- Needed: something inside an aluminium tube that stops two screws from crushing it.
- The tube is 32 mm outside with a 25 mm bore. Two M6 screws pass square through it, 48 mm to either side of the datum, which is the middle of the pad below.
- Each screw clamps with about 10 kN.
- The part goes in from the tube's end, 270 mm away, and must stay in place while the screws are fitted.
- A lamp's lead enters the tube 110 mm from the datum through a 14 mm hole, which has to stay free.
- Indoors, on a robot's arm: the tube swings with it, but nothing moves against the part. 400 a year.

Without support, 10 kN would flatten the tube. Its wall sees 0.318 x 10,000 x 14.25 = 45 N m, which over some 20 mm of length is about 1,100 MPa. The support has to fill the bore, so I use a solid round bar.

The bar is 6061-T6, the tube's own kind of metal, sawn to 130 mm and ground centreless to 24.8 mm. The 0.2 mm of play lets it slide 200 mm and more down the tube and leaves room for epoxy, which then holds it with its holes in line. The epoxy also fills the gap, so the wall bears on the core when the screws are tightened.

Two 6.6 mm holes at 48 mm from the middle clear the screws. The length leaves 17 mm of bar beyond each hole's centre and ends 65 mm from the middle, well short of the lead's hole.

The part in build123d (millimetres):

```python
"""Bar core.

Its z runs along the tube, and the screws come in from above, which is -y.
The origin is on the tube's axis, 16 mm above the middle of the pad.
"""

import math
from typing import NamedTuple
from build123d import *

X, Y, Z = Vector(1, 0, 0), Vector(0, 1, 0), Vector(0, 0, 1)


def facing(way, x=0, y=0, z=0):
    """The plane through a point that looks that way."""
    return Plane((x, y, z), x_dir=Y if way.X else X, z_dir=way)


class Screws(NamedTuple):
    """Like screws whose heads bear on seat; they pass through grip before their thread begins."""
    seat: Plane
    points: list
    m: int
    length: int
    grip: float

    @property
    def places(self):
        return [self.seat.location * Pos(*point) for point in self.points]

    @property
    def on_washers(self):
        thick = WASHERS[self.m][2]
        return self._replace(seat=self.seat.offset(thick), grip=self.grip + thick)


CLEARANCE = {3: 3.4, 4: 4.5, 5: 5.5, 6: 6.6, 8: 9, 10: 11, 12: 13.5, 16: 17.5, 20: 22}
COUNTERBORE = {4: 8, 5: 10, 6: 11, 8: 15, 10: 18, 12: 20, 16: 26, 20: 34}
WASHERS = {8: (8.4, 16, 1.6), 10: (10.5, 20, 2), 12: (13, 24, 2.5), 16: (17, 30, 3)}  # ISO 7089, 300 HV
BAR_X = 238
BAR_PAD = 232
BAR_D = 32
BAR_WALL = 3.5
BAR_SCREWS = Screws(facing(Z, BAR_X, 0, BAR_PAD + BAR_D), [(0, -48), (0, 48)], 6, 45, BAR_D)
CORE_D = 24.8
CORE_L = 130
FEATURES = []


def noted(kind, **sizes):
    """Keeps a machined feature's sizes for the piece's program."""
    FEATURES.append({"kind": kind, **sizes})


def spun(outline, plane=Plane.XY, at=((0, 0),), mode=Mode.ADD):
    """Revolves (radius, height) corners about the plane's normal."""
    solid = Solid.revolve(Face(Wire.make_polygon([(r, 0, z) for r, z in outline])), 360, Axis.Z)
    add([solid.moved(plane.location * Pos(*point)) for point in at], mode=mode)


def rod(plane, d, start, end, at=((0, 0),), bore=0, mode=Mode.ADD):
    spun([(bore / 2, start), (d / 2, start), (d / 2, end), (bore / 2, end)], plane, at, mode)


def drilled(plane, points, d, depth, through=True, ream=False, jig=False):
    """Holes to depth; a blind one ends in the drill's point, which on the mill lies 1.5 below the reamer's end."""
    pilot, below = d - 0.3 * ream, 1.5 * (ream and not jig)
    end = [(d / 2, -depth - 0.5), (0, -depth - 0.5)] if through else [(d / 2, -depth), (pilot / 2, -depth), (pilot / 2, -depth - below), (0, -depth - below - point_of(pilot, jig))]
    spun([(0, 0.5), (d / 2, 0.5), *dict.fromkeys(end)], plane, points, Mode.SUBTRACT)
    noted("ream" if ream else "drill", plane=plane, points=points, d=d, depth=depth, through=through, jig=jig)


def point_of(d, jig):
    """The length of a drill's point: 118 degrees in the jig, 140 on the mill."""
    return d / 2 / math.tan(math.radians(59 if jig else 70))


def spotted(plane, points, d, depth):
    """Counterbores from depth above the plane down to it."""
    rod(plane, d, 0, depth + 0.5, points, mode=Mode.SUBTRACT)
    noted("counterbore", plane=plane.offset(depth), points=points, d=d, depth=depth)


def clear_for(screws, sink=0, seat=None, depth=None, jig=False):
    """Clearance holes for screws, under counterbores sink deep."""
    seat = seat or screws.seat
    if sink:
        spotted(seat, screws.points, COUNTERBORE[screws.m], sink)
    drilled(seat, screws.points, CLEARANCE[screws.m], depth or screws.grip, jig=jig)


def ground(d, start, end):
    """Grinds a length of bar or tube down to d."""
    rod(Plane.XY, d + 2, start, end, bore=d, mode=Mode.SUBTRACT)
    noted("grind", d=d, start=start, end=end, inside=False)


with BuildPart() as core:  # keeps the screws from crushing the tube
    rod(Plane.XY, BAR_D - 2 * BAR_WALL, -CORE_L / 2, CORE_L / 2)
    ground(CORE_D, -CORE_L / 2, CORE_L / 2)
    clear_for(BAR_SCREWS, seat=facing(-Y, 0, -CORE_D / 2), depth=CORE_D, jig=True)

result = core.part
```
